A release lever, a 12 mm round rod, runs through the hollow centre pin of an axle jack and must turn the safety strut at each end; this piece joins rod and strut. It lies on the strut's outer face, around the pin's axis, and can use a tapped M8 hole in the strut 50 mm from that axis. The strut needs about 1.6 N m to lift. The 40 mm centre pin is loose in a 40.5 mm hole and has nothing else to keep it from sliding out. With the jack folded, the strut lies within 9° of level, and a steel flange lies 27.7 mm below the axis. Two per jack come to 300 a year.

One small plate can do both jobs, turning the strut and shutting the pin in. It is laser-cut from 12 mm S355 and powder-coated, with its holes drilled.

Around the axis it is a 52 mm disc: wide enough to cover the 40.5 mm hole all round, and at 26 mm radius still 1.7 mm clear of the flange when the jack is folded. A 30 mm wide arm reaches down to the strut's threaded hole, with a 9 mm hole for the M8 screw. When the jack is folded, the arm lies almost level with the strut: its lowest point is 50 sin 9° + 15 = 23 mm below the axis, clear of the flange too. At 50 mm from the axis, 1.6 N m loads that screw with only 32 N.

The rod passes through a 12.2 mm hole. An M6 set screw, in a radial hole from the rim opposite the arm, grips it. The 12 mm thickness leaves 3 mm of steel on each side of that cross hole.

The part in CadQuery (millimetres):

```python
"""Strut cap. Screwed on a strut and set on the release lever; it also shuts the centre pin in."""

import cadquery as cq

STRUT_CAP_D = 52
STRUT_CAP_T = 12
STRUT_SCREW = 50
HANDLE_D = 12

cap = cq.Workplane("XY").circle(STRUT_CAP_D / 2).extrude(STRUT_CAP_T / 2, both=True)
arm = (
    cq.Workplane("XY")
    .center(0, -STRUT_SCREW / 2)
    .slot2D(STRUT_SCREW + 30, 30, 90)
    .extrude(STRUT_CAP_T / 2, both=True)
)

result = (
    cap.union(arm)
    .faces(">Z")
    .workplane(origin=(0, 0, 0))
    .pushPoints([(0, 0)])
    .hole(HANDLE_D + 0.2)
    .pushPoints([(0, -STRUT_SCREW)])
    .hole(9)
    .cut(cq.Workplane("XZ").circle(3).extrude(-STRUT_CAP_D))
)
```
